This is the front half of a round padlock's case. An open ring, the shackle, turns inside its rim and bridges a notch for a staple. Datum: body centre on the seam plane, y toward the notch, z forward.

- Meets the rear half at z = 0, 60 mm across outside.
- Shackle: 8 mm bar on a 24 mm radius, centred on z = 0, with 0.2 to 0.5 mm of play.
- Pull of 3 kN along +y on the bar, shared by both sides of the notch and both halves. The seam itself must not carry it.
- Staple space: 17.8 mm wide, round floor at y = 7.1. At most 25 mm of bar may show.
- A 1.2 mm plate of 19.75 mm radius lies on z = 0 and borders the notch.
- Lock cylinder: front face at z = 15.5, spanning y = 2.2 to −18.3, with its front edge chamfered 0.9 mm all round.
- Its turning head: 11.6 mm across at y = −4.5, face at z = 17.4.
- Outdoors, in rain. 200,000 a year.

Between the bar's outside at 28 mm and the body's at 30 mm there are 2 mm for wall and play, which settles the gauge at 1.5 mm. Stainless 304 stands the rain and draws well, and the volume pays for draw tools.

The rim groove is an arc of 4.7 mm radius centred 0.4 mm behind the seam. With its mirror image it makes a pointed arch, so the pull lands on the walls about 2.3 mm from the seam.

Only the cylinder needs depth. The face therefore stands at 9.5 mm and a boss, centred at y = −8.6, rises to 17 mm, which puts its inner face on the cylinder at 15.5 mm. Walls slope 10° and outer edges are rounded 3.5 mm for drawing. The head's hole is 12.2 mm, 0.3 mm clear all round, and is pierced after drawing so that it stays round.

The notch is trimmed 19 mm wide, just behind the plate's edge, and the shell is relieved 1.2 mm there to stand on the plate for welding.

The part in CadQuery (millimetres):

```python
"""Front shell."""

from math import cos, hypot, radians, sin, sqrt
import cadquery as cq

BODY_D = 60
SHEET, FACE_Z, BOSS_Z = 1.5, 9.5, 17  # gauge and depths
FACE_R, FACE_TIP_R, CROWN_R = 26.4, 5, 300
BOSS_Y, BOSS_R, BOSS_ROOT_Z = -8.6, 14.1, 6.5
DRAFT, EDGE_R, BLEND_R = 10, 3.5, 1.5
NOTCH_W, NOTCH_Y, SCOOP_R, SCOOP_FLARE = 19, 16.5, 9.1, 24
MOUTH_Y, MOUTH_FLARE, HORN_R = 23, 6, 0.8
PLUG_Y, PLUG_HOLE_D = -4.5, 12.2
TRACK_R, TRACK_SINK = 4.7, 0.4  # a pointed arch: a pull bears on both drawn walls, and not on the seam
RIM_R = TRACK_R + SHEET
RIM_X = BODY_D / 2 - RIM_R
RING_R = 24
BAR_D = 8
PLATE_T, PLATE_PLAY = 1.2, 0.25  # the top plate's edge guides the ring
PLATE_R = RING_R - BAR_D / 2 - PLATE_PLAY


def flare_end(x, y, flare, radius):
    """Where a line from (x, y), leaning out from +y by flare, meets the circle about the origin."""
    dx, dy = sin(radians(flare)), cos(radians(flare))
    along = x * dx + y * dy
    t = sqrt(along**2 - hypot(x, y) ** 2 + radius**2) - along
    return x + t * dx, y + t * dy


def dish(inset):
    """The solid under the shell's outer face, or under its inner face with the sheet as inset."""
    wall = inset / cos(radians(DRAFT))

    boss = (
        cq.Workplane("XY", origin=(0, BOSS_Y, BOSS_ROOT_Z))
        .circle(BOSS_R - wall)
        .extrude(BOSS_Z - BOSS_ROOT_Z - inset, taper=DRAFT)
        .faces(">Z")
        .edges()
        .fillet(EDGE_R - inset)
    )

    rim_r = RIM_R - inset
    half = sqrt(rim_r**2 - TRACK_SINK**2)
    rim = (
        cq.Workplane("YZ")
        .moveTo(RIM_X - half, 0)
        .threePointArc((RIM_X, rim_r - TRACK_SINK), (RIM_X + half, 0))
        .close()
        .revolve(360, (0, 0, 0), (0, 1, 0))
    )

    face_r, scoop_r = FACE_R - wall, SCOOP_R + wall
    foot_x = scoop_r * cos(radians(SCOOP_FLARE))
    foot_y = NOTCH_Y - scoop_r * sin(radians(SCOOP_FLARE))
    tip_x, tip_y = flare_end(foot_x, foot_y, SCOOP_FLARE, face_r)
    outline = (
        cq.Workplane("XY")
        .moveTo(tip_x, tip_y)
        .lineTo(foot_x, foot_y)
        .threePointArc((0, NOTCH_Y - scoop_r), (-foot_x, foot_y))
        .lineTo(-tip_x, tip_y)
        .threePointArc((0, -face_r), (tip_x, tip_y))
        .close()
    )
    crescent = cq.Sketch().face(outline.val()).vertices(">Y").fillet(FACE_TIP_R - wall)
    crown = (
        cq.Workplane("XY")
        .sphere(CROWN_R - inset)
        .rotate((0, 0, 0), (0, 1, 0), 90)
        .translate((0, 0, FACE_Z - CROWN_R))
    )
    form = (
        cq.Workplane("XY")
        .placeSketch(crescent)
        .extrude(FACE_Z + 1, taper=DRAFT)
        .intersect(crown)
        .faces(">Z")
        .edges()
        .fillet(EDGE_R - inset)
    )

    # the foot of the boss's wall
    form = (
        form.union(boss)
        .faces()
        .filter(lambda f: f.BoundingBox().zmin < FACE_Z < f.Center().z)
        .edges()
        .filter(lambda e: e.Center().z < FACE_Z)
        .fillet(BLEND_R + inset)
    )
    # the rim's upper border, without the seam at x = 0
    return (
        form.union(rim)
        .faces("%TORUS")
        .faces("<Z")
        .edges()
        .filter(lambda e: e.Center().z > 0.1 and e.BoundingBox().xlen > 0.1)
        .fillet(BLEND_R + inset)
    )


def trimmed_shell():
    trim_r = BODY_D / 2 + 0.2
    horn_x, horn_y = flare_end(NOTCH_W / 2, MOUTH_Y, MOUTH_FLARE, trim_r)
    outline = (
        cq.Workplane("XY")
        .moveTo(horn_x, horn_y)
        .lineTo(NOTCH_W / 2, MOUTH_Y)
        .lineTo(NOTCH_W / 2, NOTCH_Y)
        .threePointArc((0, NOTCH_Y - NOTCH_W / 2), (-NOTCH_W / 2, NOTCH_Y))
        .lineTo(-NOTCH_W / 2, MOUTH_Y)
        .lineTo(-horn_x, horn_y)
        .threePointArc((0, -trim_r), (horn_x, horn_y))
        .close()
    )
    trim = cq.Sketch().face(outline.val()).vertices(">Y").fillet(HORN_R)
    trim_body = cq.Workplane("XY").placeSketch(trim).extrude(BODY_D, both=True)
    return dish(0).cut(dish(SHEET)).intersect(trim_body)


drawn = trimmed_shell()
# the notch's wall stands on the top plate
plate = cq.Workplane("XY").circle(PLATE_R + PLATE_PLAY).extrude(PLATE_T)
plug_hole = cq.Workplane("XY").center(0, PLUG_Y).circle(PLUG_HOLE_D / 2).extrude(BOSS_Z + 1)

result = drawn.cut(plate).cut(plug_hole)
```
